With its cover open, a breaker box must refuse to switch on. Your lever does the refusing: it drops in the way of the switch yoke, and the closing cover moves it out again.

Everything is measured from the lever's pivot, a fixed 7.8 mm stud with a clip. At OFF a tooth on the yoke stands 46 to the left and 27.5 above. Its face is 8 high, and toward ON it moves straight at the pivot. A ledge at the foot of the face runs 12 toward the pivot, and stops the lever's fall there. The shut cover's underside is 49.5 above the pivot. A light tension spring runs to an anchor 19 left and 57 below, and needs an M5 post on the lever. The yoke has a little free play at OFF that must not jam the lever as it drops.

Someone will try the handle anyway: that puts 330 N on the tooth. 2,000 a year, indoors.

A strut pointing from the pivot straight at the tooth takes the 330 N nearly end-on, and the spring can be light. The yoke has turned 2 degrees by the time it is caught, so the tooth meets the top corner of the strut's square end, 4 off the line to the pivot. That can lift the lever, but only by the same 2 degrees, which is 51 x sin 2° = 1.8 at the tip. The strut's end then lies flat on the tooth's face, with 8 - 1.8 = 6.2 of its height still bearing, and the push runs through the pivot. Any higher, and the tooth would press on the bottom corner and turn the lever down again. So it holds without friction, even with grease on the tip. The strut is 8 x 3 and sees 330 / 24 = 14 MPa, plus 330 x 4 / 32 = 41 MPa in bending, 55 MPa in all. Flat 3 mm S235 is ample: laser cut, zinc plated, no bends.

The tooth is 53.6 from the pivot. The strut ends 2.5 short of that, so it drops freely despite the yoke's play, and the yoke can turn only about 2 degrees before it is caught.

At right angles to the strut a tail 62.5 long reaches up to the cover. Its 12 mm round end slides on the cover's underside without digging in. Shutting the cover turns the lever 15 degrees, which swings the strut's end up through 13 mm and clears the tooth by about 5 at OFF. On the way to ON the tooth passes under the strut, and the gap is least at its back corner: measured from the yoke's axis, 81.36 - 78.92 = 2.4.

The spring's post goes in a 5.5 hole, 24 from the pivot on the strut's side, where the pull turns the strut down. The pivot hole is 8.

CAD program (FreeCAD, mm):

```python
"""Interlock lever. The origin is the pivot. Drawn with the strut level, pointing left;
in the box it sits turned clockwise, by 31 degrees with the cover open and 46 with it shut."""

from math import acos, atan2, cos, degrees, hypot, radians, sqrt

import FreeCAD as App
import Part
from FreeCAD import Vector

SHEET = 1.5
PLATE = 3
CLEAR = {4: 4.5, 5: 5.5, 6: 6.6}  # clearance holes
BOX_H = 138
WALL_H = BOX_H - SHEET
YOKE_X, AXIS_Z = 330, 51
STUD_AT = (414, 87)
STUD_D = 8
TOOTH_R = 74
STRUT_W = 8
LEVER_BOSS_D = 18
TAIL_W = 12
LEVER_LIFT = 15
STRUT_GAP = 2.5  # before the tooth: four times the yoke's play on the toggle
POST_AT = (-24, 4)
STUD_DX, STUD_DZ = STUD_AT[0] - YOKE_X, STUD_AT[1] - AXIS_Z
STRUT_L = sqrt(STUD_DX**2 + STUD_DZ**2 - TOOTH_R**2)  # tangent to the tooth's path
TOOTH_ANGLE = degrees(atan2(STUD_DX, STUD_DZ) - acos(TOOTH_R / hypot(STUD_DX, STUD_DZ)))
TAIL_L = (WALL_H - TAIL_W / 2 - STUD_AT[1]) / cos(radians(TOOTH_ANGLE + LEVER_LIFT))

boss_r = LEVER_BOSS_D / 2
tail_r = TAIL_W / 2
post_x, post_y = POST_AT
post_r = post_y + STRUT_W / 2  # round ends of the web between post and stud
strut_x = STRUT_GAP - STRUT_L

# where the boss runs into the web's round end, and that into the tail
meet_y = (boss_r**2 - post_r**2 + post_y**2) / (2 * post_y)
meet_x = sqrt(boss_r**2 - meet_y**2)
mid_x = (meet_x + tail_r) / 2

# outline, counterclockwise from the strut's tip
p1 = Vector(strut_x, -STRUT_W / 2, 0)
p2 = Vector(-sqrt(boss_r**2 - (STRUT_W / 2) ** 2), -STRUT_W / 2, 0)
p3 = Vector(meet_x, meet_y, 0)
p4 = Vector(tail_r, post_y + sqrt(post_r**2 - tail_r**2), 0)
p5 = Vector(tail_r, TAIL_L, 0)
p6 = Vector(-tail_r, TAIL_L, 0)
p7 = Vector(-tail_r, post_y + post_r, 0)
p8 = Vector(post_x, post_y + post_r, 0)
p9 = Vector(post_x - post_r, post_y, 0)
p10 = Vector(strut_x, STRUT_W / 2, 0)

outline = [
    Part.LineSegment(p1, p2),
    Part.Arc(p2, Vector(0, -boss_r, 0), p3),
    Part.Arc(p3, Vector(mid_x, post_y + sqrt(post_r**2 - mid_x**2), 0), p4),
    Part.LineSegment(p4, p5),
    Part.Arc(p5, Vector(0, TAIL_L + tail_r, 0), p6),
    Part.LineSegment(p6, p7),
    Part.LineSegment(p7, p8),
    Part.Arc(p8, Vector(post_x - post_r * sqrt(0.5), post_y + post_r * sqrt(0.5), 0), p9),
    Part.LineSegment(p9, p10),
    Part.LineSegment(p10, p1),
]
lever = Part.Face(Part.Wire([c.toShape() for c in outline])).extrude(Vector(0, 0, PLATE))

lever = lever.cut(Part.makeCylinder(CLEAR[5] / 2, PLATE + 2, Vector(post_x, post_y, -1)))
lever = lever.cut(Part.makeCylinder(STUD_D / 2, PLATE + 2, Vector(0, 0, -1)))

result = lever
Part.show(result)
```
